Two upright sheet frames along a robot's arm hold up a panel, and a cable conduit tugs at that panel. Sideways the pair is weak and needs a brace across it.

Datum: midway between the frames' two front foot screws, on top of the feet; x toward the tool, z up; mm.
- Foot screws: M4 at y ±41, shared with the frames.
- Panel underside at z 186; it takes M4 screws from above at x -17, y ±20.
- The frames' inner faces are at y ±46. Right under the panel their top flanges reach in to y ±34, as far forward as x -10.
- Below z 54 only the space from x -8.4 to -1 is free on the centre line, between a motor plate and a round housing.
- Two belts pass through, up to 27 either side of the centre and up to z 34.5.
- Take 50 N sideways at the panel.
- 200 a year.

Only a thin upright sheet fits between the motor plate and the housing. I place a 2 mm wall at x -7 to -5, cut by laser from DC01, and bend its feet toward the tool and its top flange back under the panel.

An arch lets the belts through. Its legs stand 62 mm apart, 4 mm clear of the wider belt on each side, and the opening narrows above z 40 and ends at z 52. Each leg is 13.5 mm wide and stands on edge to the load: 25 N x 40 mm over 61 mm³ gives 16 MPa. The feet bear more. The load acts 186 mm up and their screws are 82 mm apart, so it lifts one foot with 113 N, 6 mm from its screw: 113 N x 6 mm over 9 mm³ gives 75 MPa. DC01 yields at 140 MPa or more, so this holds too.

The wall is 89 mm wide at the feet, which leaves 1.5 mm to each side frame for the bends there. Toward the top it narrows to 66 mm. The feet lie on the side frames' feet, so one pair of screws clamps both. The top flange has holes for pressed-in M4 nuts, because the panel is screwed down from above.

CAD program (FreeCAD, mm):

```python
"""Cross frame. The middle of its wall lies on x = 0, and the brief's datum at x = 6; the feet point to +x and the top flange to -x."""

import FreeCAD as App
import Part
from FreeCAD import Vector

CLEARANCE = {3: 3.4, 4: 4.5, 5: 5.5, 6: 6.6, 8: 9}
CLINCH_HOLE = {3: 4.2, 4: 5.4, 5: 6.4}


def grid(xs, ys):
    return [(x, y) for x in xs for y in ys]


def both(size):
    return -size, size


def shifted(points, x, y=0):
    return [(px + x, py + y) for px, py in points]


SIDE_X = 84
SIDE_Y = 48
SIDE_T = 2
SIDE_R = 1.5
SIDE_H = 188
SIDE_NECK = 20
SIDE_FOOT_HOLES = grid(both(58), (-7,))
SIDE_FEET = [(SIDE_X + x, side * (SIDE_Y + y)) for x, y in SIDE_FOOT_HOLES for side in both(1)]
CROSS_X, CROSS_FOOT, CROSS_TOP, CROSS_TOP_W, CROSS_ARCH, CROSS_SHIN = 136, 15, 18, 66, (62, 52), 40
CROSS_H, CROSS_W = SIDE_H - SIDE_T, 2 * (SIDE_Y - SIDE_T - SIDE_R)
CROSS_FOOT_HOLES, CROSS_TOP_HOLES = shifted(SIDE_FEET[2:], -CROSS_X), grid((-11,), both(20))


def prism(points, direction):
    """A closed polygon, extruded along direction."""
    return Part.Face(Part.makePolygon(points + points[:1])).extrude(direction)


def round_bends(shape, corners, radius):
    """Fillet the edges along y that pass through the corners (x, z)."""
    edges = [e for e in shape.Edges
             if e.BoundBox.YLength > CROSS_W
             and any(abs(e.CenterOfMass.x - x) < 0.01 and abs(e.CenterOfMass.z - z) < 0.01 for x, z in corners)]
    return shape.makeFillet(radius, edges)


def cross_frame_outline(bottom, top):
    """Corners (y, z) of the wall, with its legs carried down to bottom and its neck up to top; both belts pass through the arch."""
    half = [(CROSS_ARCH[0] / 4, CROSS_ARCH[1]), (CROSS_ARCH[0] / 2, CROSS_SHIN), (CROSS_ARCH[0] / 2, bottom), (CROSS_W / 2, bottom), (CROSS_W / 2, CROSS_SHIN),
            (CROSS_TOP_W / 2, CROSS_H - SIDE_NECK), (CROSS_TOP_W / 2, top)]
    return half + [(-y, z) for y, z in half[::-1]]


# Bent sheet: foot, wall and top flange
wall = SIDE_T / 2
section = [(CROSS_FOOT, 0), (-wall, 0), (-wall, CROSS_H - SIDE_T), (-CROSS_TOP, CROSS_H - SIDE_T),
           (-CROSS_TOP, CROSS_H), (wall, CROSS_H), (wall, SIDE_T), (CROSS_FOOT, SIDE_T)]
cross = prism([Vector(x, -CROSS_W, z) for x, z in section], Vector(0, 2 * CROSS_W, 0))
cross = round_bends(cross, [(wall, SIDE_T), (-wall, CROSS_H - SIDE_T)], SIDE_R)
cross = round_bends(cross, [(-wall, 0), (wall, CROSS_H)], SIDE_R + SIDE_T)

outline = [Vector(-2 * CROSS_TOP, y, z) for y, z in cross_frame_outline(-1, CROSS_H + 1)]
cross = cross.common(prism(outline, Vector(4 * CROSS_TOP, 0, 0)))

holes = [Part.makeCylinder(CLEARANCE[4] / 2, SIDE_T, Vector(x, y, 0)) for x, y in CROSS_FOOT_HOLES]
holes += [Part.makeCylinder(CLINCH_HOLE[4] / 2, SIDE_T, Vector(x, y, CROSS_H - SIDE_T)) for x, y in CROSS_TOP_HOLES]
cross = cross.cut(holes)

result = cross
Part.show(result)
```
